This is the lowest reed of a child's accordion, a tongue that must sound C3, 130.8 Hz, within 15 cents when air at up to 1 kPa draws it into its slot. The slot, 3.1 x 30.05 mm, is cut through a 2 mm plate. From the slot's root, a 1.5 mm rivet holds the tongue 3.6 mm behind, on the slot's centreline. Another rivet's head, 2.6 mm across, sits 7 mm to one side. The tongue may not touch the slot, yet the gap beside it must stay near 0.05 mm or air is wasted. It bends millions of times. One goes into each instrument, so 100,000 a year.

Spring-hard brass C260 is the choice, because it bears millions of small bends and is easily scraped to pitch. The tongue is blanked from 0.6 mm strip, set, then ground.

It is 3 mm wide and 30 mm long. An even blade of that length would need 130.8 x 0.030² / (0.1615 x 3,580) = 0.20 mm. Instead the last 9 mm keep the strip's thickness as a weight, and the blade can be 0.26 mm. That section is (0.26 / 0.20)³ = about twice as stiff, so wind closes it less easily.

The tip is set 1.1 mm above the plate, which should take 2 to 3 kPa to close. The bend lies in the thick neck, where grinding doesn't disturb it. Ramps of 2 mm join blade, neck and weight.

The heel is 6 x 6 mm and full thickness, for a firm clamp under the rivet. The two inner corners where the neck meets it have a 0.6 mm radius, which just ends at the slot's root. Sharp corners there would invite cracks in the tongue and chips in the blanking die. The last cents are scraped off by hand.

CAD program (FreeCAD, mm):

```python
"""Tongue C3."""

from math import degrees

import FreeCAD as App
import Part
from FreeCAD import Vector

REED_L = 30
ROOT, TIP, TIP_SET = 0.26, 0.26, 1.1  # the blade's thickness at root and tip, which gives the note; the tip's set, which 2 to 3 kPa would close
HEEL, HEEL_T, HEEL_R, WEIGHT_L = 6, 0.6, 0.6, 9  # the heel, and the weight at a long tongue's tip, keep the strip's thickness
SET_AT, SET_R, NECK, RAMP = 0.2, 2, 0.5, 2  # the set is bent in the thick neck, which then ramps down to the blade
TONGUE_W = 3
RIVET_BACK = HEEL_R + HEEL / 2
RIVET_HOLE = 1.6

# The bend, from its start to its middle and to its end
turn = TIP_SET / (REED_L - SET_AT)
angle = round(degrees(turn), 2)
centre = Vector(0, SET_AT, HEEL_T + SET_R)
half, full = (
    App.Placement(Vector(0, 0, 0), App.Rotation(Vector(1, 0, 0), a), centre) for a in (angle / 2, angle)
)

# Side of the tongue: (y, z) from the slot's root, along the strip
side = -TONGUE_W / 2
bend_l = turn * (SET_R + HEEL_T / 2)
blade = [
    full.multVec(Vector(side, y - bend_l, z))
    for y, z in [
        (NECK, HEEL_T),
        (NECK + RAMP, ROOT),
        (REED_L - WEIGHT_L - RAMP, TIP),
        (REED_L - WEIGHT_L, HEEL_T),
        (REED_L, HEEL_T),
        (REED_L, 0),
    ]
]
under = Vector(side, SET_AT, 0)
over = Vector(side, SET_AT, HEEL_T)
outline = Part.Wire(
    Part.makePolygon([full.multVec(over), *blade, full.multVec(under)]).Edges
    + [Part.Arc(full.multVec(under), half.multVec(under), under).toShape()]
    + Part.makePolygon([under, Vector(side, -RIVET_BACK, 0), Vector(side, -RIVET_BACK, HEEL_T), over]).Edges
    + [Part.Arc(over, half.multVec(over), full.multVec(over)).toShape()]
)
strip = Part.Face(outline).extrude(Vector(TONGUE_W, 0, 0))

# Spring-hard brass, ground to its note and centred over its slot for riveting. The last cents are scraped off by hand
heel = Part.makeBox(HEEL, HEEL, HEEL_T, Vector(-HEEL / 2, -RIVET_BACK - HEEL / 2, 0))
rivet_hole = Part.makeCylinder(RIVET_HOLE / 2, HEEL_T + 2, Vector(0, -RIVET_BACK, -1))
tongue = heel.fuse(strip).removeSplitter().cut(rivet_hole)

# The two inner corners where the neck meets the heel; their radius ends at the slot's root
corners = [
    edge
    for edge in tongue.Edges
    if abs(abs(edge.CenterOfMass.x) - TONGUE_W / 2) < 0.1 and abs(edge.CenterOfMass.y + HEEL_R) < 0.1
]

result = tongue.makeFillet(HEEL_R, corners)
Part.show(result)
```
